Between a drone motor and its folding propeller goes a spacer that centres one on the other.

Heights count from the motor's flat top. From it rises a spigot, 11.9 in diameter and 2 high. Four M3 threads lie at radius 9, at 45° to the axes, and cooling vents begin at radius 25. They must stay open.

Above sits the blade hub, 26 wide, with a 10 mm centre bore. M3 × 25 screws come down through 16.2 mm of propeller parts, then through this piece, and need at least 4 mm of thread in the motor.

It turns at up to 6,300 rpm with 130 N of lift and 4.2 N m of torque.

Everything here is concentric, and at 6,300 rpm it has to be, so the piece is turned from 6061 bar.

A recess, 11.92 wide and 2.5 deep, drops over the motor's spigot. On top a pilot of 9.98, 2 high, enters the blade hub's bore. A recess of 12 and a pilot of 9.94 would be too loose to centre at this speed: 0.1 mm of play at the spigot and 0.06 at the pilot would let the propeller sit 0.08 mm off the axis, where its 160 g or so pull round with about 5.6 N at 6,300 rpm. With 0.02 of play at each, the propeller is about 0.02 mm off at most with both at size, and the pull is about 1.4 N. Recess and pilot are each held within 0.01, which can make that 0.03 mm and 2.1 N. The height of 4.5 follows from the screws: 25 − 16.2 − 4.5 leaves 4.3 mm in the motor's threads.

The foot is a 46 mm disc, 3 thick. It rests on as much of the motor's top as it can and stops 2 mm short of the vents. Above it the neck narrows to 26, the width of the blade hub. Four 3.4 holes at radius 9 leave 1.3 mm to the recess and 2.3 mm to the neck's outside. The torque is 117 N a screw at that radius, which the clamped faces carry by friction.

CAD program (CadQuery, mm):

```python
"""Propeller seat."""

import math
import cadquery as cq

LEAD_IN = 0.5
CLEAR = {3: 3.4, 4: 4.5}
SPIGOT_D, SEAT_PLAY = 11.9, 0.02  # play on the diameter, at the motor's spigot and in the blade hub's bore
SHAFT_HEAD_H = 2
PROP_SCREW_R, PROP_SCREW_ANGLES = 9, (45, 135, 225, 315)
SEAT_D, SEAT_DISC, SEAT_NECK_D, SEAT_H, SEAT_PILOT_D, SEAT_PILOT_H = 46, 3, 26, 4.5, 10, 2


def polar(r, angle):
    return r * math.cos(math.radians(angle)), r * math.sin(math.radians(angle))


def prop_screw_points():
    return [polar(PROP_SCREW_R, a) for a in PROP_SCREW_ANGLES]


SEAT_PROFILE = [(SEAT_D / 2, 0), (SEAT_D / 2, SEAT_DISC - 1), (SEAT_D / 2 - 1, SEAT_DISC), (SEAT_NECK_D / 2, SEAT_DISC), (SEAT_NECK_D / 2, SEAT_H),
                ((SEAT_PILOT_D - SEAT_PLAY) / 2, SEAT_H), ((SEAT_PILOT_D - SEAT_PLAY) / 2, SEAT_H + SEAT_PILOT_H - LEAD_IN), ((SEAT_PILOT_D - SEAT_PLAY) / 2 - LEAD_IN, SEAT_H + SEAT_PILOT_H)]

seat = (
    cq.Workplane("XZ")
    .polyline([(0, 0), *SEAT_PROFILE, (0, SEAT_H + SEAT_PILOT_H)])
    .close()
    .revolve(360, (0, 0, 0), (0, 1, 0))
)
spigot_bore = cq.Workplane("XY").circle((SPIGOT_D + SEAT_PLAY) / 2).extrude(SHAFT_HEAD_H + 0.5)
screw_holes = (
    cq.Workplane("XY")
    .pushPoints(prop_screw_points())
    .circle(CLEAR[3] / 2)
    .extrude(SEAT_H + SEAT_PILOT_H)
)

result = seat.cut(spigot_bore).cut(screw_holes)
```
